Two batteries stand in the middle of our drone's hub, on a lower plate and up through an opening in an upper one, 40 mm above it. At each end of the battery bay we need a beam that stops the packs and carries their weight, and the payload's, out to the arm sockets.

Datum: the bay's centre line, and the beam's face toward the packs, which stands 5 mm off them for a sponge. M3 screws come 8 mm behind that face: from below at 36, 90 and 118 mm each side, from above at 62, 90 and 118. Cable grommets stand on the lower plate 66 mm each side, 12.8 mm behind the face; their lips are 27 mm across and 2 mm high. Neighbouring parts leave 251 mm of length, 13 mm behind the face.

A hard landing puts 13 kg at 14 g on the pair, about 900 N each. 400 a year, under cover.

The 900 N has to travel sideways to the sockets, so the piece is a beam first and a stop second. A channel as deep as the gap, 40 mm, gives a flat face for the sponge and flanges for the screws. It is laser cut and bent from 1.2 mm 5052-H32, 248 mm long, with 13 mm flanges and holes for M3 clinch nuts.

The grommets would foul the lower flange, so two notches 30 mm wide are cut through it and 4.5 mm up the back. That clears each lip by 1.5 mm at the sides. The notches are the weak place. Taken as an evenly loaded beam on its ends, the piece sees about 23 N m at their inner edges. The section left is about 345 mm³, which gives 67 MPa, well below this alloy's yield.

The screws nearest the notches sit 9 and 15 mm from their edges, so each stretch of flange is still held.

The model, in CadQuery:

```python
"""Cross web. Its back is the packs' end stop, and it carries their weight and the payload's out to the sockets."""

import math
import cadquery as cq

ARMS = 6
DECK_GAP = 40
CABLE_WAY_R = 132
WEB_T, WEB_BEND, WEB_FLANGE, WEB_HOLE, WEB_NUT = 1.2, 1.2, 13, 8, (4.2, 0.9, 6.3, 1.5)  # WEB_HOLE is measured from the web's back; the clinch nuts' shank and body
CROSS_WEB_L, CROSS_WEB_SCREWS, WEB_NOTCH = 248, ((36, 90, 118), (62, 90, 118)), (30, 4.5)  # screws each side of the middle, below and above; the notches clear two grommets


def polar(r, degrees):
    return r * math.cos(math.radians(degrees)), r * math.sin(math.radians(degrees))


CROSS_ROWS = [[side * x for x in row for side in (-1, 1)] for row in CROSS_WEB_SCREWS]
WEB_NOTCHES = [side * polar(CABLE_WAY_R, 360 / ARMS)[0] for side in (-1, 1)]


def channel(length, rows):
    """A web along x, with its back on z = 0 and y up; a row of clinch nuts is pressed into each flange."""
    inside = (
        cq.Workplane("XY", origin=(0, 0, WEB_T))
        .box(length, DECK_GAP - 2 * WEB_T, WEB_FLANGE, centered=(True, True, False))
        .edges("|X and <Z")
        .fillet(WEB_BEND)
    )
    web = (
        cq.Workplane("XY")
        .box(length, DECK_GAP, WEB_FLANGE, centered=(True, True, False))
        .edges("|X and <Z")
        .fillet(WEB_BEND + WEB_T)
        .cut(inside)
    )
    for row, way in zip(rows, (1, -1)):
        holes = (
            cq.Workplane("XZ")
            .pushPoints([(x, WEB_HOLE) for x in row])
            .circle(WEB_NUT[0] / 2)
            .extrude(way * DECK_GAP)
        )
        web = web.cut(holes)
    return web


def web_notches():
    """Cut through the lower flange and its bend."""
    return (
        cq.Workplane("XY")
        .pushPoints([(x, WEB_NOTCH[1] - DECK_GAP) for x in WEB_NOTCHES])
        .rect(WEB_NOTCH[0], DECK_GAP)
        .extrude(WEB_FLANGE)
        .edges("|Z")
        .fillet(2)
    )


result = channel(CROSS_WEB_L, CROSS_ROWS).cut(web_notches())
```
